Design the frame that joins a robot's hull to its deck and carries its water cannon. 100 a year; outdoors, in spray. Datum: centre of the foot, x forward.

- Below: a gasketed hull rim, 755 × 360 mm outside, with 24 M6 threads at x ±42, ±126, ±210, ±294, y ±166, and at x ±363.5, y ±42, ±126.
- Above: a 6 mm deck plate, 683 × 288 mm, on a gasket, screwed down round its edge by 30 M4 screws: at y ±132, every 54.9 mm from x -274.6 to 274.6, but for the one at the mast; at x ±329.5, y ±26.4 and ±79.2; and at (-329.5, 132). An 8 mm cable and a breather (M12) come through it at (-291.5, 78) and (-293.5, 30) and need an opening below.
- The cannon's M10 screws stand at (-245.5, ±86) and (-61.5, ±44) and reach 16 mm below the frame's top.
- A mast (M16) stands at (-262.5, 127), an aerial (M12) at (-329.5, -132), and two M8 studs at (329.5, ±132).
- Cable loops rise 35 mm above the foot inside.
- Loads: 1,600 N of recoil, back and down at 30° to 70° from level, through a point at x 11.5, y 12, 172 mm above the frame's top, and turned with the cannon by up to 45° to either side about x -131.5; or 1,500 N of hose pull, 80 mm above the frame's top; 1,000 N on the deck.

The frame needs thick metal at the threads and a hollow for cables. Sand-cast A356 gives both in one piece, and a pattern suits 100 a year where a die wouldn't.

It is 55 mm high. A core forms the hollow, 37 mm deep under an 18 mm top flange, so the cable loops clear and the M10 screws get 16 mm of thread. Two ribs, 40 mm wide, cross the frame at the cannon's screws and leave three windows. At 70° the recoil puts 1.6 kN on the front rib, through two screws 66 mm from its ends: 0.8 kN × 66 mm = 53 N m, about 33 MPa across a screw hole. Turned 45° to the left, it puts 1.3 kN there and tips the cannon sideways with 98 N m. Were the front screws alone to hold that, one would press with 0.66 + 1.12 = 1.8 kN and the other pull with 0.45 kN: 73 N m, about 45 MPa, roughly half the yield of A356 as cast. The hose's 120 N m pulls with 0.65 kN on a row of screws 184 mm from the other.

The outside slopes inward at about 45° above a 21 mm skirt. The hull screws sink through the slope to seats 22 mm above the foot. Walls have at least 2° of draft. Foot and top are milled flat for the gaskets; fourteen shallow recesses are milled in the slope.

The part in build123d (millimetres):

```python
"""Lid frame. x = 0 lies 65.5 mm behind the centre of the foot; z = 0 is on the foot."""

import math
from functools import cache
from build123d import *

def polar(r, angle, about=(0, 0)):
    return (about[0] + r * math.cos(math.radians(angle)), about[1] + r * math.sin(math.radians(angle)))


def heading(a, b):
    return math.degrees(math.atan2(b[1] - a[1], b[0] - a[0]))


PITCH = {3: 0.5, 4: 0.7, 5: 0.8, 6: 1, 8: 1.25, 10: 1.5, 12: 1.75, 16: 2}
TAP_DRILL = {3: 2.5, 4: 3.3, 5: 4.2, 6: 5, 8: 6.8, 10: 8.5, 12: 10.2, 16: 14, 20: 18.5, 13.16: 11.8}  # M20 is fine, 1.5
CLEAR = {3: 3.4, 4: 4.5, 5: 5.5, 6: 6.6, 8: 9, 10: 11, 12: 13.5, 16: 17.5}
DRILL_POINT = 140
DRAFT, BLEND = 2, 4  # of castings
SLOPE = math.tan(math.radians(DRAFT))
HULL_REAR = -312
HULL_FRONT = 443
HULL_HALF = 180
HULL_LENGTH, HULL_MID = HULL_FRONT - HULL_REAR, (HULL_FRONT + HULL_REAR) / 2
FRAME_SKIRT = 21
FRAME_CHAMFER = 34
FRAME_HEIGHT = FRAME_SKIRT + FRAME_CHAMFER
FRAME_FLANGE, FRAME_WINDOW, FRAME_RIB = 18, 70, 40
FRAME_SCREW_INSET, FRAME_SCREW_SEAT, FRAME_SCREW_PITCH = 14, 22, 84
RECESS_X, RECESS_Y = (-202, -40, 128, 315), (-96, 0, 96)
RECESS_LENGTH, RECESS_SHORT, RECESS_INSET, RECESS_FLOOR = 98, 66, 31, 41
DECK_SCREW_INSET = 48
MAST_AT = (-197, 127)
MONITOR_BOLTS = ((-180, 86), (-180, -86), (4, 44), (4, -44))


def on_top(points, z):
    return [Location((*p, z)) for p in points]


def corners(width, height, about=(0, 0)):
    return [(about[0] + i * width / 2, about[1] + k * height / 2) for i in (-1, 1) for k in (-1, 1)]


def outline(points, plane=Plane.XY):
    face = Face(Wire.make_polygon([(*p, 0) for p in points]))
    return plane * (face if face.normal_at().Z > 0 else -face)


def tangents(circles):
    """The angle of the outward normal where a string, led anticlockwise round circles (x, y, r), leaves each; a negative r is a hollow."""
    return [heading(a, b) - math.degrees(math.acos((a[2] - b[2]) / math.dist(a[:2], b[:2]))) for a, b in zip(circles, [*circles[1:], circles[0]])]


def string(circles):
    turns, edges = tangents(circles), []
    for k, c in enumerate(circles):
        come, go, after = turns[k - 1], turns[k], circles[(k + 1) % len(circles)]
        sweep_angle = (go - come) % 360 if c[2] > 0 else -((come - go) % 360)
        if c[2]:
            edges.append(Edge.make_three_point_arc(*[polar(c[2], come + f * sweep_angle, c) for f in (0, 0.5, 1)]))
        edges.append(Edge.make_line(polar(c[2], go, c), polar(after[2], go, after)))
    return Wire(edges)


def wrap(*circles, plane=Plane.XY):
    """The face inside that string."""
    return plane * Face(string(circles))


def cut(tool, places):
    with Locations(*places):
        add(tool, mode=Mode.SUBTRACT)


def hole(places, d, depth):
    """Holes that run along -z of each place."""
    cut(Solid.make_cylinder(d / 2, depth, Plane((0, 0, -depth))), places)


def tapped(places, d, depth, pitch=None):
    """Blind threads, with the tap drill's run-out and point."""
    core, end = TAP_DRILL[d] / 2, depth + 2.5 * (pitch or PITCH[d])
    point = core / math.tan(math.radians(DRILL_POINT / 2))
    cut(Solid.revolve(outline([(0, 0), (0, -end - point), (core, -end), (core, -depth), (d / 2, -depth), (d / 2, 0)], Plane.XZ), 360, Axis.Z), places)


def rounded_box(length, width, r, about=(0, 0), z=0):
    a, b, c, d = corners(length - 2 * r, width - 2 * r, about)
    return wrap((*a, r), (*c, r), (*d, r), (*b, r), plane=Plane.XY.offset(z))


def plan(inset, r, z=0):
    return rounded_box(HULL_LENGTH - 2 * inset, 2 * (HULL_HALF - inset), r, (HULL_MID, 0), z)


FRAME_SCREWS = ([(HULL_MID + (k - 3.5) * FRAME_SCREW_PITCH, i * (HULL_HALF - FRAME_SCREW_INSET)) for k in range(8) for i in (-1, 1)]
                + [(x, (k - 1.5) * FRAME_SCREW_PITCH) for k in range(4) for x in (HULL_REAR + FRAME_SCREW_INSET, HULL_FRONT - FRAME_SCREW_INSET)])
DECK_SPAN = (HULL_LENGTH - 2 * DECK_SCREW_INSET, 2 * (HULL_HALF - DECK_SCREW_INSET))
FAR_CORNER, AERIAL_AT, *STUDS_AT = [corners(*DECK_SPAN, (HULL_MID, 0))[k] for k in (1, 0, 2, 3)]
DECK_SCREWS = [p for p in [(HULL_MID + (k / 12 - 0.5) * DECK_SPAN[0], i * DECK_SPAN[1] / 2) for k in range(1, 12) for i in (-1, 1)]
               + [(HULL_MID + i * DECK_SPAN[0] / 2, (k / 5 - 0.5) * DECK_SPAN[1]) for k in range(1, 5) for i in (-1, 1)] + [FAR_CORNER] if math.dist(p, MAST_AT) > 25]


def frame_windows(z, grow=0):
    """The three openings between the ribs that the monitor is bolted to."""
    ribs = sorted({x for x, y in MONITOR_BOLTS})
    edges = [HULL_REAR + FRAME_WINDOW, *[x + k * FRAME_RIB / 2 for x in ribs for k in (-1, 1)], HULL_FRONT - FRAME_WINDOW]
    return [rounded_box(b - a + 2 * grow, 2 * (HULL_HALF - FRAME_WINDOW + grow), 12 + grow, ((a + b) / 2, 0), z) for a, b in zip(edges[::2], edges[1::2])]


def frame_hollow(stock=0):
    hollow = Solid.make_loft([face.outer_wire() for face in (plan(26 - stock * SLOPE, 10, -stock), plan(27, 10, 16), plan(44, 10, FRAME_HEIGHT - FRAME_FLANGE))], ruled=True)
    return hollow.fillet(BLEND, hollow.edges().group_by(Axis.Z)[-1])


@cache
def frame_casting(stock=0):
    """z = 0 on the gasket; stock is left on the foot and the top."""
    under = FRAME_HEIGHT - FRAME_FLANGE
    with BuildPart() as frame:
        loft([plan(-stock * SLOPE, 8, -stock), plan(FRAME_SKIRT * SLOPE, 8, FRAME_SKIRT), plan(FRAME_CHAMFER + stock, 6, FRAME_HEIGHT + stock)], ruled=True)
        add(frame_hollow(stock), mode=Mode.SUBTRACT)
        for low, high in zip(frame_windows(under), frame_windows(FRAME_HEIGHT + stock, (FRAME_FLANGE + stock) * SLOPE)):
            loft([low, high], mode=Mode.SUBTRACT)
    return frame.part


def frame_recesses():
    sides = [((x, k * (HULL_HALF - RECESS_INSET + 20)), (RECESS_LENGTH, 40)) for x in RECESS_X for k in (-1, 1)]
    ends = [((x, y), (40, RECESS_SHORT)) for y in RECESS_Y for x in (HULL_REAR + RECESS_INSET - 20, HULL_FRONT - RECESS_INSET + 20)]
    return [rounded_box(*size, 6, at, RECESS_FLOOR) for at, size in sides + ends]


with BuildPart() as frame:
    add(frame_casting())
    extrude(frame_recesses(), amount=FRAME_HEIGHT, mode=Mode.SUBTRACT)
    hole(on_top(FRAME_SCREWS, FRAME_HEIGHT), 11, FRAME_HEIGHT - FRAME_SCREW_SEAT)
    hole(on_top(FRAME_SCREWS, FRAME_HEIGHT), CLEAR[6], FRAME_HEIGHT)
    tapped(on_top(DECK_SCREWS, FRAME_HEIGHT), 4, 10)
    for points, d in ((STUDS_AT, 8), (MONITOR_BOLTS, 10), ([MAST_AT], 16), ([AERIAL_AT], 12)):
        hole(on_top(points, FRAME_HEIGHT), d, FRAME_FLANGE + 7)

result = frame.part
```
